Design the barrel of a 207 bar double-acting cylinder for a loader attachment, 1,000 a year.

All lengths run from its rear end. A cap with a 49.9 mm spigot, 20 mm long, closes the rear and is welded on. A 49.6 mm piston with a seal for a 50 mm bore travels between 20 and 196 mm. It goes in from the front, and its relaxed seal stands up to 51.5 mm wide. A gland follows: a 38 mm neck, 16 mm long, which the oil flows round, a 51.8 mm plug with an O-ring, and an M56 × 1.5 thread 14 mm long, then a 4 mm relief and its head, which lies against the barrel's front end at 272 mm.

On the outside, an oil port is welded at 206 mm, feeding through a 6 mm hole, and two 18 mm posts at 20 and 238 mm. A stalled piston pushes the gland with 40.6 kN. Seals must survive assembly.

Welding on the outside pulls the bore out of round, and here the welds lie over the piston's track and the gland's seat. So the order of work decides the quality: weld port and posts to a rough-turned S355 tube, hone the bore to 50 H8, then bore and thread the mouth true to it.

The outside is 62 mm. In the mouth that leaves a 5 mm wall: 20.7 × 52 / (2 × 5) = 108 MPa. Under the thread 556 mm² remain, so a stalled piston gives 40,600 / 556 = 73 MPa.

The mouth is 52 mm wide from the piston's front stop outward. The seal therefore passes the oil hole without touching its edge, and a 5 mm long cone then squeezes it into the bore. Another cone behind the thread leads in the gland's O-ring.

The rear end has a 4 mm bevel for the cap's weld.

The model, in OpenSCAD:

```openscad
// Barrel, along z. Its rear end, the brief's datum, is at z = 60.

$fn = 96;

BARREL_D = 62;
BARREL_END = 332;
BORE = 50;
STROKE = 136;
WELD_BEVEL = 4;
CAP_END = 60;
CAP_SPIGOT = 20;
PISTON_L = 40;
GLAND_THREAD = 56;
GLAND_THREAD_L = 18;
MOUTH_D = 52;
RELIEF = 4;
LEAD_IN = 5;
GLAND_CORE = 54.4;
GLAND_AT = CAP_END + CAP_SPIGOT + PISTON_L + STROKE;
MOUTH_L = GLAND_THREAD_L + RELIEF;
PORT_AT = [46, GLAND_AT + 10];
OIL_D = 6;
eps = 0.1;

// A turned shape from [diameter, z] corners.
module revolved(profile) {
    rotate_extrude()
        polygon([for (p = profile) [p[0] / 2, p[1]]]);
}

BARREL_MOUTH = [
    [GLAND_CORE, BARREL_END - MOUTH_L],
    [MOUTH_D, BARREL_END - MOUTH_L - LEAD_IN],
    [MOUTH_D, GLAND_AT],
    [BORE, GLAND_AT - LEAD_IN]
];

module barrel() {
    revolved(concat([
        [BORE, CAP_END],
        [BARREL_D - 2 * WELD_BEVEL, CAP_END],
        [BARREL_D, CAP_END + WELD_BEVEL],
        [BARREL_D, BARREL_END],
        [GLAND_THREAD, BARREL_END],
        [GLAND_THREAD, BARREL_END - MOUTH_L]
    ], BARREL_MOUTH));
}

module oil_hole() {
    translate([0, 0, PORT_AT[1]])
        rotate([0, 90, 0])
            cylinder(d = OIL_D, h = BARREL_D / 2 + eps);
}

difference() {
    barrel();
    oil_hole();
}
```
